- Needed: 20,000 a year. Housing of a spring bolt that holds a ceiling hatch shut.
- Datum: x = 0 at the lock's hub axis; z = 0 on the plane where the bolt slides, 5 mm above the hatch.
- Bolt: 26.5 mm wide and 13.75 mm high. Its body runs from x = -21 to 12 and moves 9.1 mm toward +x. A nose 12 mm wide reaches out to x = -35.
- A 7.5 mm coil spring pushes back from x = 21 with up to 9 N.
- A separate floor, 46 x 54 with a 2 mm web and a 3 mm hollow beneath, closes the underside. It must stay on while the filled lock is carried, and go on only one way.
- Four 3.5 mm countersunk wood screws at (±13, ±21) go down into the hatch.
- The keeper's edge is at x = -29. Ladder treads pass 25 mm above z = 0.
- A 200 N tug on the hatch lifts the nose off the hatch.

A closed box with one mouth suits injection moulding, and PA6 is tough enough for knocks from a ladder. The body is 46 x 31 x 16 with 2 mm walls and 0.6 degrees of draft. That leaves the bolt 0.25 mm a side, and the case ends 6 mm short of the keeper. The mouth is 13 mm wide for the 12 mm nose.

A 3 mm base flange widens to 54 mm for the screws. The tug acts about 55 mm from the base's far edge and loads the two nearer screws by about 140 N each.

Two 3 mm studs pass through the floor and are heat-staked into 5 mm heads in its hollow, which shuts bolt and spring in without more screws. One stud sits 3 mm off centre, so a floor turned round won't go on. The top edges are rounded 1.5 mm.

The part in FreeCAD (millimetres):

```python
"""Lock case. Its two studs place the floor and are heat-staked under it, which shuts bolt and spring in."""

import math

import FreeCAD as App
import Part
from FreeCAD import Vector

DRAFT = 0.6
CASE_L = 46
CASE_W = 31
CASE_H = 16
CASE_WALL = 2
CASE_BASE_W = 54
CASE_BASE_T = 3
CASE_BASE_R = 6
LOCK_HOLE = 3.8
LOCK_HEAD = 7
LOCK_SCREW_XS = (-13, 13)
LOCK_SCREW_YS = (-21, 21)
STUD_D = 3
STUD_HEAD = 5
STUD_HEAD_H = 1.6
STUD_XS = (3, 0)
LOCK_SCREWS, LOCK_STUDS = [(x, y) for x in LOCK_SCREW_XS for y in LOCK_SCREW_YS], list(zip(STUD_XS, LOCK_SCREW_YS))
SLIDE_PLAY = 0.25
NOSE_W = 12
CASE_END = CASE_L / 2 - CASE_WALL

UP = Vector(0, 0, 1)
DOWN = Vector(0, 0, -1)


def drafted_bar(length, width, height):
    """A bar along X with drafted sides and upright ends."""
    inset = height * math.tan(math.radians(DRAFT))
    x, y = -length / 2, width / 2
    profile = Part.makePolygon([
        Vector(x, -y, 0),
        Vector(x, y, 0),
        Vector(x, y - inset, height),
        Vector(x, -y + inset, height),
        Vector(x, -y, 0),
    ])
    return Part.Face(profile).extrude(Vector(length, 0, 0))


def drafted_block(length, width, height, radius):
    """A block with drafted sides and conical corners, radius at the foot."""
    inset = height * math.tan(math.radians(DRAFT))
    x, y = length / 2 - radius, width / 2 - radius
    along = drafted_bar(2 * x, width, height)
    across = drafted_bar(2 * y, length, height).rotated(Vector(0, 0, 0), UP, 90)
    corners = []
    for cx, cy, angle in ((x, y, 0), (-x, y, 90), (-x, -y, 180), (x, -y, 270)):
        corner = Part.makeCone(radius, radius - inset, height, Vector(0, 0, 0), UP, 90)
        corners.append(corner.rotated(Vector(0, 0, 0), UP, angle).translated(Vector(cx, cy, 0)))
    return along.multiFuse([across] + corners).removeSplitter()


def case_room():
    """The bolt's room, and the mouth that its nose passes."""
    room = drafted_block(2 * CASE_END, CASE_W - 2 * CASE_WALL, CASE_H - CASE_WALL, 1)
    mouth_l = CASE_L / 2 + CASE_WALL
    mouth = drafted_bar(mouth_l, NOSE_W + 4 * SLIDE_PLAY, CASE_H - CASE_WALL)
    return room.fuse(mouth.translated(Vector(-mouth_l / 2, 0, 0))).removeSplitter()


def case_body(stud_length):
    case = drafted_block(CASE_L, CASE_W, CASE_H, 3).Solids[0]
    top = max(case.Faces, key=lambda f: f.CenterOfMass.z)
    case = case.makeFillet(1.5, top.Edges)

    base = Part.makeBox(CASE_L, CASE_BASE_W, CASE_BASE_T, Vector(-CASE_L / 2, -CASE_BASE_W / 2, 0))
    base = base.makeFillet(CASE_BASE_R, [e for e in base.Edges if e.BoundBox.ZLength > CASE_BASE_T / 2])
    for x, y in LOCK_SCREWS:
        hole = Part.makeCylinder(LOCK_HOLE / 2, CASE_BASE_T + 2, Vector(x, y, -1))
        sink = Part.makeCone(LOCK_HEAD / 2, 0, LOCK_HEAD / 2, Vector(x, y, CASE_BASE_T), DOWN)
        base = base.cut(hole.fuse(sink))

    stud_tip = STUD_D / 2 - stud_length * math.tan(math.radians(DRAFT))
    studs = [Part.makeCone(STUD_D / 2, stud_tip, stud_length, Vector(x, y, 0), DOWN) for x, y in LOCK_STUDS]
    return case.fuse(base).removeSplitter().cut(case_room()).multiFuse(studs)


stud_heads = [
    Part.makeCylinder(STUD_HEAD / 2, STUD_HEAD_H, Vector(x, y, -CASE_WALL), DOWN)
    for x, y in LOCK_STUDS
]

result = case_body(CASE_WALL).multiFuse(stud_heads).removeSplitter()
Part.show(result)
```
